Here is the only control on a kerosene lamp: one finger turns it to set the flame, with the hot chimney in place.

It sits on the end of a brass shaft that runs out sideways from the burner. The shaft's shoulder is 42 mm from the burner's axis. Beyond it stands a square tenon, 1.9 mm across and 3.2 mm long, soft enough to be worked. The burner's rim ends at a radius of 38.5 mm, and the glass below leaves about 25 mm under the shaft.

The wick drags with 5 N at a radius of 4 mm on the same shaft, and the finger should need no more than 5 N. Rough use may bring 0.14 N·m. Fingers will be oily. We need 50,000 a year.

The wick's drag is a torque of 5 × 4 = 20 N·mm. An 8 mm wheel would just meet the 5 N limit with nothing in hand; at 14 mm the finger needs 2.9 N. That size also leaves plenty of room above the glass.

A flat disc of 1.2 mm brass sheet is enough. Its edge has 24 shallow rounded teeth, so that an oily finger still grips. The same compound die cuts the edge and the hole, and tumbling takes off the burrs.

The hole is 2.1 mm square, 0.2 mm wider than the tenon. The disc drops on easily, and the tenon is then peened until it fills the hole and heads over. The square takes the torque, so nothing relies on friction. The hole is also wider than the sheet is thick, which keeps the punch sturdy.

The part in FreeCAD (millimetres):

```python
"""Thumbwheel."""

import math

import FreeCAD as App
import Part
from FreeCAD import Vector

TENON = 2.1
KNOB_D = 14
KNOB_T = 1.2
KNOB_TEETH, KNOB_MILL = 24, 0.3  # milled edge
KNOB_R = 0.6  # corner radius of the milled edge


def star(teeth, tip_d, root_d, radius):
    """The sharp corners of a toothed outline; once rounded to radius, the tips lie on tip_d."""
    step = math.pi / teeth
    root_x, root_y = root_d / 2 * math.cos(step), root_d / 2 * math.sin(step)
    tip = tip_d / 2
    for _ in range(10):
        flank = math.hypot(tip - root_x, root_y)
        tip = tip_d / 2 + radius * (flank / root_y - 1)
    radii = [root_d / 2 if k % 2 else tip for k in range(2 * teeth)]
    return [Vector(r * math.cos(k * step), r * math.sin(k * step), 0) for k, r in enumerate(radii)]


KNOB = star(KNOB_TEETH, KNOB_D, KNOB_D - 2 * KNOB_MILL, KNOB_R)

knob = Part.Face(Part.makePolygon(KNOB + KNOB[:1])).extrude(Vector(0, 0, KNOB_T))
corners = [e for e in knob.Edges if e.BoundBox.ZLength > KNOB_T / 2]
knob = knob.makeFillet(KNOB_R, corners)
knob = knob.cut(Part.makeBox(TENON, TENON, KNOB_T, Vector(-TENON / 2, -TENON / 2, 0)))

result = knob
Part.show(result)
```
